Two identical side plates form the wrist of a small robot and hold its tool level. Two are needed a year.

Datum: wrist pivot, x forward, y up.
- Pivot at (0, 0): M4 screw, with a collar whose spigot is 5.9 mm across and 4 mm long.
- Levelling rod's pivot at (36, 24): M4 screw, spacer with the same spigot.
- Front spacer between the plates at (55, -2), same spigot.
- A level tool plate, 4 mm thick, joins the two. Its tabs, 9 mm wide, are centred at (22.5, -3.5) and (41.5, -3.5).
- Payload 150 g at x = 32. The levelling rod answers with about 3 N at its worst angle.
- The plates ride at the end of the arm, where every gram loads the motors.
- Dry classroom; students may knock it.

Forces of a few newtons ask for little material, so holes and edges set the shape. Plywood of 4 mm, laser cut, matches the spigots' length and keeps the arm's end light.

The outline wraps the three pivots: radius 8.5 mm at the two levelling points and 6.5 mm at the front. Between them the front and rear edges are hollow, which leaves out wood that carries nothing. The lower edge is straight and level at y = -8.5.

Two slots of 9.2 x 4.2 mm take the tool plate's tabs with 0.2 mm of play for glue, and 2.9 mm of wood remains below them. That strip also guards the tool plate's edge from knocks. The three holes are 6 mm, for the spigots, so the M4 screws clamp metal.

The plate is flat and has no recess on either face, so one outline serves both sides of the wrist.

CAD program (FreeCAD, mm):

```python
"""Wrist plate."""

import FreeCAD as App
import Part
from FreeCAD import Vector
from math import acos, atan2, cos, degrees, hypot, radians, sin

PLY = 4
TAB_PLAY = 0.2
M4_BUSH = 6
FRONT_PIN = (36, 24)
EYE_R = 8.5
WRIST_TIP = (55, -2)
TOOL_AT = (32, -3.5)
TOOL_TAB = 9
TOOL_TAB_PITCH = 19


def along(point, length, angle):
    a = radians(angle)
    return Vector(point[0] + length * cos(a), point[1] + length * sin(a), 0)


def belt_face(*circles):
    """The face that a belt encloses when it runs anticlockwise round circles (x, y, r); a negative r is a hollow."""
    runs = []
    for (x0, y0, r0), (x1, y1, r1) in zip(circles, circles[1:] + circles[:1]):
        out = degrees(atan2(y1 - y0, x1 - x0) - acos((r0 - r1) / hypot(x1 - x0, y1 - y0)))
        runs.append((along((x0, y0), r0, out), along((x1, y1), r1, out), out))
    edges = []
    for (x, y, r), (_, arrives, first), (leaves, end, last) in zip(circles, runs[-1:] + runs, runs):
        sweep = (last - first) % 360 if r > 0 else -((first - last) % 360)
        edges += [
            Part.Arc(arrives, along((x, y), r, first + sweep / 2), leaves).toShape(),
            Part.LineSegment(leaves, end).toShape(),
        ]
    return Part.Face(Part.Wire(edges))


def holes(points, d):
    return [Part.makeCylinder(d / 2, PLY + 2, Vector(x, y, -1)) for x, y in points]


plate = belt_face((0, 0, EYE_R), (*WRIST_TIP, 6.5), (53.5, 14, -9), (*FRONT_PIN, EYE_R), (11, 24.5, -16))
plate = plate.extrude(Vector(0, 0, PLY))

cutters = holes([(0, 0), FRONT_PIN, WRIST_TIP], M4_BUSH)
length, width = TOOL_TAB + TAB_PLAY, PLY + TAB_PLAY
for side in (-1, 1):
    x = TOOL_AT[0] + side * TOOL_TAB_PITCH / 2
    cutters.append(Part.makeBox(length, width, PLY + 2, Vector(x - length / 2, TOOL_AT[1] - width / 2, -1)))

result = plate.cut(cutters)
Part.show(result)
```
